The neck joins a robot's forearm drive to its wrist fork, and four wrist cables are coiled inside it to take up the forearm's twist.

Datum: the rear joint's face, on the forearm axis.
- Rear: a hub 178 mm across with a 118 mm spigot, 4 mm high; ten M6 threads on a 156 mm circle; a 4 mm dowel 78 mm off the axis.
- Front: the fork's face is at 114 mm, with a 72 mm seat 5 mm deep, eight M6 threads on a 92 mm circle, and a 4 mm dowel 46 mm off the axis. Both dowels lie on the same side of the axis, each midway between two threads.
- The coil is 106 mm across. At the front the cables leave through a rubber plug for a 60 mm bore, 16 mm long.
- Worst load, when the arm hits an end stop: 1,000 N m bending. Twist: 190 N m.
- Coolant spray.
- 300 a year, on a moving arm.

The cable coil sets the size. It needs 106 mm, so the inside is cast 112 to 114 mm wide. With walls of 8 to 9 mm the tube is about 130 mm across. At 1,000 N m its slimmest section sees 10⁶ / 85,000 = 12 MPa, so casting sets the wall, not strength.

I sand cast it in A356. Turning it from solid would waste most of a 180 mm bar, and 300 a year don't justify a die. Both walls taper for draft. Only the joints are machined.

The rear flange is 14 mm thick and 178 mm across, so its ten screws stand outside the tube and can be reached with the cables in place. At the front a 12 mm floor takes the eight fork screws from inside. With the 4 mm spigot it makes a bore 16 mm long, just what the rubber plug needs. Spigots centre both joints, and dowels fix their angle. Bare faces would let coolant creep past the loose spigots to the cables, so both joints are laid on flange sealant. Its bead runs inside the ring of rear screws, whose holes are open to the spray, and outside the ring of front screws, whose holes open into the tube. A joint that has been opened is cleaned and sealed afresh.

The model, in build123d:

```python
"""Neck. x runs forward along the forearm axis from the wrist centre, so the rear joint's face lies at x = -414."""

import math
from collections import namedtuple
from build123d import *

STOCK = 3  # left on a casting's machined faces
LEAD = 0.5  # lead-in chamfer of seats and spigots
RING_LEAD = 2.5
LEAD_SLOPE = math.tan(math.radians(30))
PLAY = 0.04


def spot(axis, u, v, h):
    """The point at (u, v) across an axis and h along it."""
    return Vector({"x": (h, u, v), "y": (u, h, v), "z": (u, v, h)}[axis])


def polar(radius, angle, about=(0, 0)):
    return about[0] + radius * math.cos(math.radians(angle)), about[1] + radius * math.sin(math.radians(angle))


def circle_of(pcd, count, first=0, about=(0, 0)):
    return [polar(pcd / 2, first + 360 * k / count, about) for k in range(count)]


def wraps(circles):
    """A band laid anticlockwise round circles (u, v, r; r < 0 for a hollow): where it meets each, and the angle it wraps."""
    normals = [math.degrees(math.atan2(b[1] - a[1], b[0] - a[0]) - math.acos((a[2] - b[2]) / math.dist(a[:2], b[:2]))) for a, b in zip(circles, circles[1:] + circles[:1])]
    return [(normals[k - 1], (normals[k] - normals[k - 1]) % 360 - 360 * (c[2] < 0)) for k, c in enumerate(circles)]


def band(circles, inset=0, h=0, axis="z"):
    """The outline of lines and arcs round those circles."""
    if len(circles) == 1:
        return Wire.make_circle(circles[0][2] - inset, Plane(spot(axis, *circles[0][:2], h), z_dir=spot(axis, 0, 0, 1)))
    arcs = [[spot(axis, *polar(r - inset, start + turn * f, (u, v)), h) for f in (0, 0.5, 1)] for (u, v, r), (start, turn) in zip(circles, wraps(circles))]
    return Wire([e for a, b in zip(arcs, arcs[1:] + arcs[:1]) for e in (Edge.make_three_point_arc(*a), Edge.make_line(a[2], b[0]))])


def rounded(points, place, closed=False):
    """Edges through points (a, b) or (a, b, corner radius), set in space by place(a, b)."""
    runs = []
    for k, p in enumerate(points):
        at = place(*p[:2])
        if len(p) < 3:
            runs.append([at])
            continue
        back, on = [(place(*points[j % len(points)][:2]) - at).normalized() for j in (k - 1, k + 1)]
        half = math.radians(back.get_angle(on)) / 2
        runs.append([at + back * (p[2] / math.tan(half)), at + (back + on).normalized() * (p[2] / math.sin(half) - p[2]), at + on * (p[2] / math.tan(half))])
    edges = []
    for k, run in enumerate(runs):
        if len(run) == 3:
            edges.append(Edge.make_three_point_arc(*run))
        if closed or k < len(runs) - 1:
            edges.append(Edge.make_line(run[-1], runs[(k + 1) % len(runs)][0]))
    return edges


def turned(profile, axis="z", about=(0, 0)):
    """A solid of revolution from a closed profile (radius, height, corner radius); its seam lies underneath or behind."""
    way = (-1, 0) if axis == "z" else (0, -1)
    wire = Wire(rounded(profile, lambda r, h: spot(axis, about[0] + way[0] * r, about[1] + way[1] * r, h), True))
    return Solid.revolve(Face(wire), 360, Axis(spot(axis, *about, 0), spot(axis, 0, 0, 1)))


Seat = namedtuple("Seat", "way level about steps sealed", defaults=(0,))  # a stepped bore: steps are (diameter, level of its floor); sealed: the diameter that takes an O-ring
Bolts = namedtuple("Bolts", "way head joint spots size length")  # head: the level it bears on; joint: where its thread begins
Metric = namedtuple("Metric", "pitch clear head sink key")  # ISO 261 pitch, ISO 273 hole, ISO 4762 head, counterbore, key
Pins = namedtuple("Pins", "way joint spots d length fit", defaults=(0.02,))
M = {3: Metric(0.5, 3.4, 5.5, 6.5, 2.5), 4: Metric(0.7, 4.5, 7, 8, 3), 5: Metric(0.8, 5.5, 8.5, 10, 4), 6: Metric(1, 6.6, 10, 11, 5),
     8: Metric(1.25, 9, 13, 15, 6), 10: Metric(1.5, 11, 16, 18, 8), 12: Metric(1.75, 13.5, 18, 20, 10)}
POINT = math.tan(math.radians(20)) / 2  # height of a 140 degree drill's point, over its diameter


def sign(way):
    return 1 if way[0] == "+" else -1


def place(way, level, about=(0, 0), turn=0):
    """A place on a face, with z looking out of it."""
    return Plane(spot(way[1], *about, level), spot(way[1], *polar(1, turn), 0), spot(way[1], 0, 0, sign(way))).location


def cut_at(way, level, spots, profile):
    """Takes a round form (radius, depth) out of the part being built, at each spot."""
    tool = turned([(0, -profile[0][1]), *[(r, -depth) for r, depth in profile if r], (0, -profile[-1][1])])
    add([tool.moved(place(way, level, p)) for p in spots], mode=Mode.SUBTRACT)


def bore(seat):
    """A stepped bore, each step with its lead-in."""
    profile, top = [], 0
    for d, floor in seat.steps:
        depth = (seat.level - floor) * sign(seat.way)
        wide, long = (RING_LEAD * LEAD_SLOPE, RING_LEAD) if d == seat.sealed else (LEAD, LEAD)
        profile += [(d / 2 + wide, top), (d / 2, top + long), (d / 2, depth)]
        top = depth
    cut_at(seat.way, seat.level, [seat.about], [(profile[0][0], -STOCK - 1), *profile])


def face_off(way, level, outline):
    """Takes the stock off a face, within an outline."""
    add(Solid.extrude(Face(band(outline, 0, level, way[1])), spot(way[1], 0, 0, sign(way) * (STOCK + 1))), mode=Mode.SUBTRACT)


def grip(bolts):
    return abs(bolts.head - bolts.joint)


def drill(bolts, sunk=0):
    """Clearance holes, with a counterbore or spot face so deep."""
    size = M[bolts.size]
    cut_at(bolts.way, bolts.head, bolts.spots, ([(size.sink / 2, -sunk), (size.sink / 2, 0), (size.clear / 2, 0)] if sunk else [(size.clear / 2, -0.1)]) + [(size.clear / 2, grip(bolts) + 0.1)])


def pin_depth(pins):
    return pins.length / 2 + 1


def pin_hole(pins, mate):
    return pins.d + (pins.fit if mate else -pins.fit)


def ream(pins, mate=False):
    """Blind holes for dowels, in the piece that holds them or in its mate."""
    r, pilot, deep, way = pin_hole(pins, mate) / 2, pins.d - 0.2, pin_depth(pins), "+-"[(pins.way[0] == "+") == mate] + pins.way[1]
    cut_at(way, pins.joint, pins.spots, [(r, -0.1), (r, deep), (pilot / 2, deep), (pilot / 2, deep + 1), (0, deep + 1 + pilot * POINT)])


HUB_X1, NECK_FLANGE, NECK_X1, NECK_WALL = -414, 14, -300, 7
NECK_FLANGE_R = 89
NECK_R = 65
HUB_SPIGOT = 118
NECK_SPIGOT = 72
SPIGOT = 4
NECK_SCREWS = Bolts("+x", HUB_X1 + NECK_FLANGE, HUB_X1, circle_of(156, 10, 18), 6, 25)  # a straight ball-end driver reaches them past the fork, leaning 7 degrees
FORK_SCREWS = Bolts("-x", NECK_X1 - 12, NECK_X1, circle_of(92, 8, 22.5), 6, 25)
NECK_DOWEL, FORK_DOWEL = Pins("+x", HUB_X1, [(78, 0)], 4, 12), Pins("-x", NECK_X1, [(46, 0)], 4, 12)
NECK_BORE = 60


def neck_skin():
    flange = HUB_X1 + NECK_FLANGE
    return turned([(0, HUB_X1 - STOCK), (NECK_FLANGE_R + STOCK, HUB_X1 - STOCK), (NECK_FLANGE_R + 2.5, flange + 2), (NECK_R + 1, flange + 2, 4), (NECK_R - 1, NECK_X1 + STOCK),
                   (NECK_SPIGOT / 2 + STOCK, NECK_X1 + STOCK), (NECK_SPIGOT / 2 + 2.5, NECK_X1 + SPIGOT + STOCK), (0, NECK_X1 + SPIGOT + STOCK)], "x")


def neck_room():
    floor = FORK_SCREWS.head - STOCK
    return turned([(0, HUB_X1 - STOCK - 1), (NECK_R - NECK_WALL - 1, HUB_X1 - STOCK - 1), (NECK_R - NECK_WALL - 2, floor), (NECK_BORE / 2 - STOCK, floor), (NECK_BORE / 2 - STOCK, NECK_X1 + 8), (0, NECK_X1 + 8)], "x")


NECK_BACK = Seat("-x", HUB_X1, (0, 0), [(HUB_SPIGOT, HUB_X1 + SPIGOT + 1)])
NECK_FLOOR, NECK_FLOOR_R = Seat("-x", FORK_SCREWS.head, (0, 0), [(NECK_BORE, NECK_X1 + 8)]), 54

flange = HUB_X1 + NECK_FLANGE
# Both joint faces are laid on flange sealant; its film isn't drawn
with BuildPart() as neck:
    add(neck_skin())
    add(neck_room(), mode=Mode.SUBTRACT)
    add(turned([(0, HUB_X1), (NECK_FLANGE_R, HUB_X1), (NECK_FLANGE_R, flange), (NECK_R + 6, flange), (NECK_R + 6, NECK_X1), ((NECK_SPIGOT - PLAY) / 2, NECK_X1),
                ((NECK_SPIGOT - PLAY) / 2, NECK_X1 + SPIGOT - LEAD), (NECK_SPIGOT / 2 - LEAD, NECK_X1 + SPIGOT), (0, NECK_X1 + SPIGOT)], "x"), mode=Mode.INTERSECT)
    bore(NECK_BACK)
    face_off("-x", NECK_FLOOR.level, [(0, 0, NECK_FLOOR_R)])
    bore(NECK_FLOOR)
    drill(NECK_SCREWS)
    drill(FORK_SCREWS)
    ream(NECK_DOWEL, mate=True)
    ream(FORK_DOWEL, mate=True)

result = neck.part
```
